Two small gearboxes sit on posts above a model submarine's deck and turn each drive from vertical to forward. Take the crossing of the two shafts as zero. From below comes a 9.96 mm spigot, ending at -9.4; the housing rests on a ring at -21. Inside run two mitre gears, 8.7 mm across, with hubs reaching 8 mm from zero. Forward, a pressed bearing of 6.06 mm with an 8 mm inner flange has its flange seat at 9.4, and the propeller starts at 13.8. Aft, a 10.06 mm bearing cap with a 10.2 mm snap ridge between 5.5 and 6.5 closes the housing at 7.5; shaft and gear are put in from there. The heading is set by hand and locked. It runs flooded, takes a 50 N shove, and should be light. Forty a year.

Three bores must meet squarely for the gears to mesh, so the housing is milled from solid brass, which stands fresh water and holds a small thread.

Its core is two crossing 10 mm bores. They clear the 8.7 mm gears by 0.65 mm all round, and let the shaft with its gear slide in from aft and the housing drop over the lower gear. The outside is 15 mm wide with a round top, leaving 2.5 mm walls and little weight up high.

A 14 mm nose runs forward to 13 mm and holds the bearing in a 6 mm bore. Aft, a groove of 10.4 mm catches the cap's ridge.

The spigot is gripped over 11.6 mm, which carries the 50 N. An M2.5 set screw at -15.5, near the middle of that length, locks the heading. Propeller thrust passes through the post's axis and doesn't try to turn it. A sideways shove on the propeller does, so the screw's grip is to be tested.

CAD program (build123d, mm):

```python
"""Head. The origin is where the two shafts cross."""

from build123d import *

RADIUS = 72.5
PROP_Z = RADIUS + 28
COLLAR_Z = RADIUS + 4.5
COLLAR_T = 2.5
HEAD_W = 15
NOSE_D = 14
NOSE_END = 13
HEAD_BORE = 10
END_PLAY = 0.1
THRUST_T = 0.3
GEAR_BACK = 8
BUSH_FLANGE = 1
NOSE_BUSH_D = 6
BUSH_SEAT = GEAR_BACK + THRUST_T + END_PLAY + BUSH_FLANGE  # from the crossing of the shafts
HEAD_H = PROP_Z - COLLAR_Z - COLLAR_T
HEAD_SCREW_Z = -15.5
RING_GROOVE_D = 10.4
RING_GROOVE_AT = 1
RING_GROOVE_W = 1
CUT = Mode.SUBTRACT
BASE = (Align.CENTER, Align.CENTER, Align.MIN)


def round_bar(d, start, end, at=(0, 0), mode=Mode.ADD):
    """A cylinder or a hole along Z."""
    with Locations((*at, start)):
        Cylinder(d / 2, end - start, align=BASE, mode=mode)


def cross_hole(d, origin, way, depth):
    with Locations(Plane(origin, z_dir=way)):
        Cylinder(d / 2, depth, align=BASE, mode=CUT)


def drum(radius, start, end, mode=Mode.ADD, z=0):
    """A cylinder or a hole along X, which points aft."""
    with Locations(Plane.YZ.offset(start)), Locations((0, z)):
        Cylinder(radius, end - start, align=BASE, mode=mode)


half = HEAD_W / 2
with BuildPart() as head:
    with BuildSketch(Plane.YZ):
        Circle(half)
        Rectangle(HEAD_W, HEAD_H, align=(Align.CENTER, Align.MAX))
    extrude(amount=half, both=True)
    drum(NOSE_D / 2, -NOSE_END, -half)
    chamfer(head.edges().sort_by(Axis.X)[0], 1)
    drum(HEAD_BORE / 2, -BUSH_SEAT, half, CUT)
    drum(NOSE_BUSH_D / 2, -NOSE_END, 0, CUT)
    drum(RING_GROOVE_D / 2, half - RING_GROOVE_AT - RING_GROOVE_W, half - RING_GROOVE_AT, CUT)
    round_bar(HEAD_BORE, -HEAD_H, -1, mode=CUT)
    cross_hole(2.5, (0, 0, HEAD_SCREW_Z), (-1, 0, 0), HEAD_W)

result = head.part
```
